Wires rise through the hollow base joint of a robot, past a greased reducer. This part stands still in the base and keeps the grease from the wires while the turret turns round it, ±155° at up to 110°/s.

Heights are from the floor of the base's grease gallery, on the joint's axis:

- Below 0: a bore of 50 mm, 20 deep, to hold the part.
- 0 to 6: the gallery, 80 across.
- 6 to 74: the reducer's bore of 60.
- 64 to 136: a gear with a bore of 54, at up to 655 rpm. It must not touch.
- 137 to 145: a lip seal for a 50 mm shaft, in the turret.
- Up to 150: free, in a hole of 56.

The wires need 38 mm clear inside a push-in bush with a 1.5 mm wall. Yearly need: 1,000.

The seal and the gear fix the outside: 50 mm runs in the lip and leaves 2 mm all round inside the gear. A 43 mm bore gives the wires 40 mm inside the bush and leaves a 3.5 mm wall.

It is turned from C45 tube, 167 mm long. The lower 18 mm are ground to 50.06 mm and pressed into the base, which holds the sleeve and closes the grease path without screws. A collar of 54 mm, 6 mm high, lands on the gallery floor and sets the height.

From the collar to the top the outside is ground, since the lip needs a smooth track. It also needs a hard one, of about 45 HRC, and plain C45 stays under 25: in time the lip would wear a groove and let grease through to the wires. So the band from 135 to 145 mm above the gallery floor is induction hardened to at least 45 HRC. That is done ahead of grinding, which then trues what the heat has warped. The sleeve ends 4 mm above the seal and 1 mm below the limit. The chamfer there guides the lip as it slides on: a seal for 50 mm wants an end of about 46.5 mm and a slope of 30° at most. A plain chamfer of 1.2 mm at 45° would leave 47.6 mm and could hurt the lip. This one is 1.75 mm deep and 3.5 mm long, which gives 46.5 mm at 27° and stays 0.5 mm above the seal. Both bore mouths are chamfered too. The steel is blackened against rust.

CAD program (build123d, mm):

```python
"""Sleeve of J1, the base joint. z = 0 is the robot's foot, and the gallery floor lies at z = 182."""

import math
from build123d import *

J1_SEAT_Z, BASE_CEILING = 188, 164
GALLERY_Z = 182
J1_SLEEVE_D, J1_SLEEVE_BORE, J1_SLEEVE_TOP = 50, 43, 331
LIP_LEAD, LIP_LEAD_L = 1.75, 3.5  # depth and length of the chamfer over which the seal's lip slides on
# The lip's track, from z = 317 to 327, is induction hardened to at least 45 HRC and then ground.


def chamfered(corners):
    """The corners, with two points in place of each one whose third number is negative."""
    points = []
    for k, c in enumerate(corners):
        if len(c) > 2 and c[2] < 0:
            points += [tuple(c[i] - c[2] * (n[i] - c[i]) / math.dist(c[:2], n[:2]) for i in (0, 1)) for n in (corners[k - 1], corners[(k + 1) % len(corners)])]
        else:
            points.append(c)
    return points


def outline(corners):
    """A polygon; a third number rounds that corner, or chamfers it if it is negative."""
    corners = chamfered(corners)
    turn = sum(a[0] * b[1] - a[1] * b[0] for a, b in zip(corners, [*corners[1:], corners[0]]))
    with BuildSketch() as shape:
        Polygon(*[c[:2] for c in (corners if turn > 0 else corners[::-1])], align=None)
        for x, y, radius in [c for c in corners if len(c) > 2]:
            fillet(shape.vertices().sort_by_distance((x, y, 0))[0], radius)
    return shape.sketch


PRESS = 0.06
J1_SLEEVE = [((J1_SLEEVE_D + PRESS) / 2, BASE_CEILING, -1), ((J1_SLEEVE_D + PRESS) / 2, GALLERY_Z), (J1_SLEEVE_D / 2 + 2, GALLERY_Z), (J1_SLEEVE_D / 2 + 2, J1_SEAT_Z), (J1_SLEEVE_D / 2, J1_SEAT_Z),
             (J1_SLEEVE_D / 2, J1_SLEEVE_TOP - LIP_LEAD_L), (J1_SLEEVE_D / 2 - LIP_LEAD, J1_SLEEVE_TOP), (J1_SLEEVE_BORE / 2, J1_SLEEVE_TOP, -1), (J1_SLEEVE_BORE / 2, BASE_CEILING, -1)]

with BuildPart() as sleeve:
    revolve(Plane.XZ * outline(J1_SLEEVE), Axis.Z)

result = sleeve.part
```
